This piece holds the front end of a 5 mm thick, 45 g power bank against the underside of a rover's 3 mm base plate, and keeps it from sliding forwards. With y measured backwards, the bank's front edge is at y 4.7. From there the bank slopes down 4.5° towards the rear, to pass under the ends of the computer's rear screws. A window in the base runs from y -16.3 to 12; it is 20.6 mm wide from y 5 backwards, and tapers to 11 mm at its front end. On top of the base lies a 3 mm deck whose opening follows the window and widens to 42 mm at y 2. From y 0 backwards a computer covers that opening, and its card socket hangs down to 1.6 mm over the base. No screw can be reached here once the computer is on. Plan for 2,000 a year.

With no screw within reach, the hook is held by its neighbours: it drops into the window before the computer goes on, and the computer then keeps it down.

It is laser-cut from 1.2 mm ABS and its tongue is bent hot. That thickness leaves 0.4 mm under the card socket. The flat part is 32 mm wide, so it lies 5.7 mm onto the base on each side of the window. Its two arms, 5 mm wide, butt on the deck's edge at y 2, with 0.2 mm of play, and so carry the bank's forward push.

Between the arms a tongue 19.6 mm wide bends down through the window in front of the bank, then back under it for 6.3 mm. The lip is set 0.3 mm too high for the bank, so it springs and presses the bank against the base. Slots 1.2 mm wide part the tongue from the arms, so that it can be bent while they stay flat.

CAD program (build123d, mm):

```python
"""Battery hook. It drops into the window before the computer is fitted, and wraps the bank's front end. z is up from the deck's top, so the base's top is at z -3."""

import math
from build123d import *

SHEET = 3.0
RELIEF_Y = (2.0, 57.8)
BANK = (54.0, 85.0, 5.0)
BANK_EDGE = 1.5
BANK_Y = 5.0
BANK_SLOPE = 4.5  # degrees; its front end lies against the base, and it passes 1.6 under the rear screws
CLIP_T, CLIP_R, CLIP_PLAY = 1.2, 1.5, 0.2
HOOK_W, HOOK_LIP, HOOK_SQUEEZE = 19.6, 11.0, 0.3  # the hook hangs in the window; it is the front stop, and its lip presses the bank against the base
HOOK_ARM_X, HOOK_ARM_END = 16.0, 16.0  # its arms lie on the base and butt on the deck


def both_halves(half):
    return half + [(-x, y, r) for x, y, r in reversed(half) if x]


def rounded(corners):
    """A sketch through corners (x, y, radius)."""
    with BuildSketch(mode=Mode.PRIVATE) as outline:
        Polygon(*[(x, y) for x, y, _ in corners], align=None)
        for x, y, radius in corners:
            if radius:
                fillet(outline.vertices().sort_by_distance((x, y, 0))[0], radius)
    return outline.sketch


def on_bank(along, down):
    """y and z of a point of the power bank, from its upper front edge."""
    spot = (BANK_PLACE * Pos(0, along, -down)).position
    return spot.Y, spot.Z


BANK_PLACE = Pos(0, BANK_Y, -2 * SHEET) * Rot(-BANK_SLOPE, 0, 0) * Pos(0, 0, BANK_EDGE * math.sin(math.radians(BANK_SLOPE)))
HOOK_WALL, HOOK_FLOOR = on_bank(0, BANK[2] - BANK_EDGE)[0], on_bank(HOOK_LIP - BANK_Y, BANK[2])[1] + HOOK_SQUEEZE
HOOK_TOP = [(HOOK_W / 2, HOOK_WALL + CLIP_R + CLIP_T, 0), (HOOK_W / 2 + CLIP_T, HOOK_WALL + CLIP_R + CLIP_T, 0), (HOOK_W / 2 + CLIP_T, RELIEF_Y[0] + CLIP_PLAY, 1),
            (HOOK_ARM_X, RELIEF_Y[0] + CLIP_PLAY, 1), (HOOK_ARM_X, HOOK_ARM_END, 2)]

t, r, seat, root = CLIP_T, CLIP_R, -SHEET, HOOK_TOP[0][1]
with BuildPart() as hook:
    with BuildSketch(Plane.XY.offset(seat)):
        add(rounded(both_halves(HOOK_TOP)))
    extrude(amount=t)
    with BuildSketch(Plane.YZ):
        add(rounded([(root, seat, 0), (root, seat + t, 0), (HOOK_WALL - t, seat + t, r + t), (HOOK_WALL - t, HOOK_FLOOR - t, r + t),
                     (HOOK_LIP, HOOK_FLOOR - t, 0), (HOOK_LIP, HOOK_FLOOR, 0), (HOOK_WALL, HOOK_FLOOR, r), (HOOK_WALL, seat, r)]))
    extrude(amount=HOOK_W / 2, both=True)

result = hook.part
```
